- The lower jaw of a toy dumper's middle joint. The front half's table turns between it and a tongue above.
- Datum: pivot axis, on the part's top face; x forward.
- At x 0 a 4 mm rivet clamps it up against a round journal, whose end face is 6.5 mm across.
- At x -12.3 a 3.4 mm zinc dowel comes down from a pad 11 mm wide, and is headed over below to 5 mm.
- The table's collar, 15.5 mm outside and 13 mm inside, bears on the top face and slides ±30°. A spring washer, 12.5 mm across, rubs inside it.
- Load: 216 N downward from the collar, at x -7.8.
- The edge can be seen from the side. Make 100,000 a year.

The load bends the part between its two fixings: 216 x 7.8 x 4.5 / 12.3 = 616 N mm. A flat steel stamping carries this in little height, and gives the collar and washer a smooth, hard face to slide on.

I use 2 mm DC01 strip. Where the load lands it is about 15 mm wide, so the stress is 616 / (15.2 x 2² / 6) = 61 MPa. At 1 mm it would be about 245 MPa, near this steel's yield.

The front is a 16 mm disc, just larger than the collar, so the collar is supported all round. The tail narrows to 11 mm, the width of the pad above it, with rounded corners. The holes are 4.2 mm for the rivet and 3.6 mm for the dowel, which lets both enter freely when the joint is stacked. Tumbling breaks the edges, and blackening makes the visible edge dark.

The part in CadQuery (millimetres):

```python
"""Pivot link. The origin is on the pivot axis at the underside; the brief's datum, the top face, is at z = LINK_T.

PIVOT_X and DOWEL_X are measured from the toy's rear axle.
"""

import cadquery as cq

PIVOT_X = 30.5
RIVET_HOLE = 4.2
LINK_W = 16
LINK_T = 2
DOWEL_X = 18.2
DOWEL_HOLE = 3.6
LINK_TAIL = [(-6, LINK_W / 2), (DOWEL_X - PIVOT_X - 5.5, 5.5)]

link = (
    cq.Workplane("XY")
    .moveTo(0, LINK_W / 2)
    .polyline(
        [*LINK_TAIL, *((x, -y) for x, y in LINK_TAIL[::-1]), (0, -LINK_W / 2)],
        includeCurrent=True,
    )
    .threePointArc((LINK_W / 2, 0), (0, LINK_W / 2))
    .close()
    .extrude(LINK_T)
    .edges("|Z")
    .edges("not >X")
    .fillet(LINK_T)
)

link = (
    link.faces(">Z")
    .workplane(origin=(0, 0, 0))
    .pushPoints([(0, 0)])
    .hole(RIVET_HOLE)
    .pushPoints([(DOWEL_X - PIVOT_X, 0)])
    .hole(DOWEL_HOLE)
)

result = link
```
